- The fixed half of a quick mount: a monitor's plate is lowered onto it by one person who can't see behind the screen.
- Datum: the joint's rotation axis, at this part's front face.
- The monitor's plate lies on the front face. Two rails behind it, 46 mm long and centred on the axis, form a pocket 4.5 mm deep. The pocket narrows from 45 mm wide at the plate to 36 mm at the back, where lips leave a gap of 29.4 mm.
- A tab on the plate, 24 mm wide, points backward with its underside 39.5 mm above the axis. It must rest on this part. An M4 thumb screw passes down through it, 9 mm behind the front face, and reaches 4 mm below the tab.
- A rivet with an 8 mm shoulder and a 6 mm tail holds this part from behind, and must end flush in front. A 22 mm friction disc rubs on the rear face.
- Load: 80 N, acting 42 mm ahead of the front face.
- 100,000 a year.

The part must guide a blind hand first and carry weight second. It is pressed from 4 mm S235 steel. That nearly fills the 4.5 mm pocket and gives the thumb screw 4 mm of M4 thread without a nut.

The body is 36 mm wide, so each rail's lip overlaps it by 3.3 mm. At its top the two shoulders are ground from behind at 20°, down to 1 mm thick. The lips therefore find a thin edge first and are drawn in over the first 8 mm or so.

Between the shoulders a 22 mm wide tab rises and bends backward, with its top 39.5 mm above the axis. The monitor's tab lands on it and takes the weight, so the thumb screw only prevents lift-off.

The 6 mm rivet hole is countersunk to 9 mm in front, which lets the tail finish below the surface. A thin e-coat keeps the rear face smooth for the friction disc.

The part in CadQuery (millimetres):

```python
"""Carrier, lying on its front face: the origin is on the rotation axis, y points up and z backward."""

from math import radians, sqrt, tan
import cadquery as cq

CARRIER_T, CARRIER_R, CARRIER_W, TAB_W = 4, 3.2, 36, 22
RAMP_TOP, RAMP_TIP, RAMP_ANGLE = 29, 1, 20  # the carrier's shoulders lead the rails on
VESA_T = 2
TAB_TOP, THUMB_X = 41.5, 11

RIVET_TAIL = 6
RIVET_SINK = 9
CARRIER_BEND, RAMP_FROM = TAB_TOP - VESA_T - CARRIER_T - CARRIER_R, TAB_W / 2 + 2

# Flat base with its shoulders
half = [
    (CARRIER_W / 2 - 3, -30),
    (CARRIER_W / 2, -22),
    (CARRIER_W / 2, RAMP_TOP),
    (TAB_W / 2, RAMP_TOP),
    (TAB_W / 2, CARRIER_BEND),
]
base = (
    cq.Workplane("XY")
    .polyline(half + [(-x, y) for x, y in reversed(half)])
    .close()
    .extrude(CARRIER_T)
)
base = base.edges("|Z").edges("<Y").fillet(3)
base = base.edges("|Z").edges("<X or >X").edges(">Y").fillet(3)
base = (
    base.edges("|Z")
    .edges(cq.selectors.BoxSelector(
        (-TAB_W / 2 - 1, RAMP_TOP - 1, -1),
        (TAB_W / 2 + 1, RAMP_TOP + 1, CARRIER_T + 1),
    ))
    .fillet(2)
)

# Bend and upright leg
outer = CARRIER_R + CARRIER_T
leg_top = outer + 8.5
c = sqrt(0.5)
tab = (
    cq.Workplane("YZ")
    .moveTo(CARRIER_BEND, 0)
    .threePointArc(
        (CARRIER_BEND + outer * c, outer - outer * c),
        (CARRIER_BEND + outer, outer),
    )
    .lineTo(CARRIER_BEND + outer, leg_top)
    .lineTo(CARRIER_BEND + CARRIER_R, leg_top)
    .lineTo(CARRIER_BEND + CARRIER_R, outer)
    .threePointArc(
        (CARRIER_BEND + CARRIER_R * c, outer - CARRIER_R * c),
        (CARRIER_BEND, CARRIER_T),
    )
    .close()
    .extrude(TAB_W / 2, both=True)
    .edges("|Y").edges(">Z").fillet(3)
)

# Rivet hole, countersunk in the front face
carrier = (
    base.union(tab)
    .faces("<Z")
    .workplane(origin=(0, 0, 0))
    .cskHole(RIVET_TAIL, RIVET_SINK, 90)
)

# Ramps on the shoulders
ramp = (
    cq.Workplane("YZ", origin=(RAMP_FROM, 0, 0))
    .polyline([
        (RAMP_TOP, RAMP_TIP),
        (RAMP_TOP, CARRIER_T),
        (RAMP_TOP - (CARRIER_T - RAMP_TIP) / tan(radians(RAMP_ANGLE)), CARRIER_T),
    ])
    .close()
    .extrude(CARRIER_W - RAMP_FROM)
)
carrier = carrier.cut(ramp).cut(ramp.mirror("YZ"))

# Thumbscrew hole through the leg
thumb = (
    cq.Workplane("XZ", origin=(0, TAB_TOP, THUMB_X - VESA_T))
    .circle(4 / 2)
    .extrude(TAB_TOP - CARRIER_BEND)
)

result = carrier.cut(thumb)
```
